- Runs through a hollow robot joint. It keeps the cables off the motor's shaft, which spins at 800 rpm, and carries the output's angle back to a sensor at the rear.
- Datum: the output's face, z = 0, positive toward the moving link.
- Link: a seat 14.5 mm in diameter from z = 2 to 8.5, then a 12.5 mm hole. The liner turns with it.
- Motor shaft's narrowest bore: 16 mm.
- Magnetic sensor ring for a 9/16 inch shaft, at z = −111 to −114.
- A plastic guide of 14.59 mm bore steadies the free end, z = −115 to −118.
- Cables of 8 mm and 4 mm, side by side.
- 4 a year.

The sensor ring settles the outside: 9/16 inch, or 14.29 mm. That passes the motor's shaft with 0.86 mm all round and runs in the guide with 0.15 mm. The cables need just over 12 mm, so the wall can be barely 1 mm; at 0.9 mm the bore is 12.49 mm, in line with the link's hole.

Phenolic laminate tube is sold in such sizes. It insulates, is not magnetic beside the sensor, and runs dry in the plastic guide. The only torque is the guide's friction, so the thin wall is strong enough.

The part is just a length of it, sawn to 127 mm: from the bottom of the link's seat, where 6.5 mm is bonded, to just past the guide. Left as sawn, the bore's edge at the free end would chafe the cables as the liner turns about them. So that edge is rounded by 0.4 mm, which leaves 0.5 mm of the wall's end flat, and smoothed before the liner is fitted.

The part in CadQuery (millimetres):

```python
"""Cable liner. Keeps the cables off the spinning rotor shaft, and brings the link's own angle back to the sensor at the rear.

It is drawn from its end in the link's seat, the brief's z = 8.5, with z toward the rear.
The functions' heights count from a face 19 mm behind the output's, positive toward the link."""

import cadquery as cq


class Joint:
    def __init__(self, out_z, low, coil, rotor_screw):
        self.out_z = out_z
        self.low = low
        self.coil = coil
        self.rotor_screw = rotor_screw


JOINT_20 = Joint(out_z=19, low=-31.5, coil=5, rotor_screw=16)
END_WALL = 10
LINER_D = 14.287
LINER_WALL = 0.9
LINER_SEAT = (14.5, 8.5)
LINER_TAIL = 37
LINER_ROUND = 0.4


def stack_z(j):
    """Lower face of the motor's stack."""
    return j.low + 3.8 - j.rotor_screw


def wall_z(j):
    """Inner face of the housing's end wall."""
    return stack_z(j) - j.coil - 3.8


def back_z(j):
    return wall_z(j) - END_WALL


def liner_length(j):
    return j.out_z + LINER_SEAT[1] - back_z(j) + LINER_TAIL


outside = LINER_D
inside = LINER_D - 2 * LINER_WALL
length = liner_length(JOINT_20)

piece = cq.Workplane("XY").circle(outside / 2).circle(inside / 2).extrude(length)
# the free end turns about the cables: its inner edge is rounded, then smoothed
piece = piece.faces(">Z").edges(cq.selectors.RadiusNthSelector(0)).fillet(LINER_ROUND)

result = piece
```
